Close the back of a robot's elbow housing, where a motor sticks out and cables enter. Datum: the forearm's turning axis at the joint face; y towards the motor, z up, depth rearward.

- Opening: radius 56 round the axis, running into a rectangle that ends at y 128, z ±59. The housing's face goes on to y 138, z ±69. A gasket lies between.
- M4 threads at y −60, z ±18; y 46, z ±63.5; y 108, z ±63.5.
- Motor: 80 mm square, centred at y 77, reaching 69 deep; its plug rises to z 51, 26 deep.
- A conduit gland M32 enters on the axis from behind. A lead gland M16 leaves downward at y 9, depth 32.
- The upper arm sweeps past at y −46, from 11 mm deep on.

The conduit pulls and swings with the elbow. Spray and splashes: IP54. Yearly need: 300.

The motor needs a deep hood, but only on one side of the opening, so I cast a flat flange with an offset hood on it. At 300 a year a sand casting over one core suits this shape better than milling a block 78 mm deep.

The flange is 5 mm thick and follows the housing's face, with six 4.5 mm holes. The hood rises to about z 57 over the motor's plug, has 4 mm walls and ends 78 mm deep, which leaves about 4.5 mm behind the motor. On the arm's side it stops near y −30, some 15 mm clear of the sweeping arm.

The conduit gland sits in a 32.5 mm hole in the flat back, in line with the axis. The lead gland gets a 16.5 mm hole in the underside with a 30 mm spot face, because the drafted wall isn't square to it.

A356 casts well at these walls and needs no heat treatment for a cover. The flange is faced for the gasket and the outside painted.

CAD program (FreeCAD, mm):

```python
"""Rear cap. The origin lies on the elbow's hinge axis, with x forward, y towards the motor and z up: the forearm's turning axis runs at z = 155, and the joint face lies at x = -20, with depth toward -x."""

import math
import FreeCAD as App
import Part
from FreeCAD import Vector

X, Z = Vector(1, 0, 0), Vector(0, 0, 1)
ELBOW_RISE = 155
STOCK = 3
CLEAR = {3: 3.4, 4: 4.5, 5: 5.5, 6: 6.6, 8: 9, 10: 11, 12: 13.5, 16: 17.5}
BARREL_BACK = -20
BELT_LOBE_Y = 138
BELT_LOBE_Z = 69
CAP_BACK, CAP_FLANGE, CAP_WALL, CAP_SIDE, CAP_LOW, CAP_HIGH = -98, 5, 4, -29, -46, 57
CONDUIT_GLAND_D = 32
LEAD_GLAND_D = 16
LEAD_EXIT = (-52, 9)


def tangents(circles):
    """The directions in which the straight runs of a band touch its circles (y, z, r), counter-clockwise."""
    return [math.atan2(v1 - v0, u1 - u0) - math.acos((r0 - r1) / math.hypot(u1 - u0, v1 - v0))
            for (u0, v0, r0), (u1, v1, r1) in zip(circles, circles[1:] + circles[:1])]


def band(x, circles, inset=0):
    """The outline of that band, square to x."""
    def on_circle(circle, a):
        u, v, r = circle
        return Vector(x, u + (r - inset) * math.cos(a), v + (r - inset) * math.sin(a))

    angles = tangents(circles)
    edges = []
    for i, a in enumerate(angles):
        after = (i + 1) % len(circles)
        turn = (angles[after] - a) % (2 * math.pi)
        start, end = on_circle(circles[i], a), on_circle(circles[after], a)
        edges.append(Part.LineSegment(start, end).toShape())
        edges.append(Part.Arc(end, on_circle(circles[after], a + turn / 2), on_circle(circles[after], a + turn)).toShape())
    return Part.Wire(edges)


def drafted(circles, *levels):
    """A body through (height, inset) copies of a band."""
    return Part.makeLoft([band(height, circles, inset) for height, inset in levels], True, True)


BARREL = Vector(0, 0, ELBOW_RISE)
CAP_SCREWS = [BARREL + Vector(BARREL_BACK, y, z) for y, z in [(-60, 18), (-60, -18), (46, 63.5), (46, -63.5), (108, 63.5), (108, -63.5)]]

CAP_OUTLINE = [(0, ELBOW_RISE, BELT_LOBE_Z), (BELT_LOBE_Y - 18, ELBOW_RISE - BELT_LOBE_Z + 18, 18),
               (BELT_LOBE_Y - 18, ELBOW_RISE + BELT_LOBE_Z - 18, 18)]
CAP_HOOD = [(CAP_SIDE + 14, ELBOW_RISE + CAP_HIGH - 26, 14), (CAP_SIDE + 14, ELBOW_RISE + CAP_LOW + 12, 12), (BELT_LOBE_Y - 21, ELBOW_RISE + CAP_LOW + 10, 10),
            (BELT_LOBE_Y - 21, ELBOW_RISE + CAP_HIGH - 10, 10), (2, ELBOW_RISE + CAP_HIGH - 14, 14)]

# flange
flange = Part.makeBox(STOCK, 214, 144, Vector(BARREL_BACK, 34 - 214 / 2, ELBOW_RISE - 144 / 2))
# screws
screws = [Part.makeCylinder(CLEAR[4] / 2, CAP_FLANGE, point, -X) for point in CAP_SCREWS]
# conduit gland
conduit = Part.makeCylinder((CONDUIT_GLAND_D + 0.5) / 2, CAP_WALL + 1, BARREL + X * CAP_BACK, X)
# seat of the lead gland
seat = Part.makeCylinder(30 / 2, 2, BARREL + Vector(*LEAD_EXIT, CAP_LOW - 2), Z)
# lead gland
lead = Part.makeCylinder((LEAD_GLAND_D + 0.5) / 2, CAP_WALL + 1, BARREL + Vector(*LEAD_EXIT, CAP_LOW), Z)


def cap_skin():
    plate = drafted(CAP_OUTLINE, (BARREL_BACK + 2, 0), (BARREL_BACK - CAP_FLANGE, 0.3))
    hood = drafted(CAP_HOOD, (BARREL_BACK - CAP_FLANGE + 1, -1.4), (CAP_BACK + 3, 0), (CAP_BACK, 3))
    return plate.fuse(hood).removeSplitter()


def cap_room():
    return drafted(CAP_HOOD, (BARREL_BACK + 3, CAP_WALL), (CAP_BACK + CAP_WALL + 2, CAP_WALL), (CAP_BACK + CAP_WALL, CAP_WALL + 2))


cap = cap_skin().cut(cap_room())
for tool in [flange, *screws, conduit, seat, lead]:
    cap = cap.cut(tool)

result = cap.removeSplitter()
Part.show(result)
```
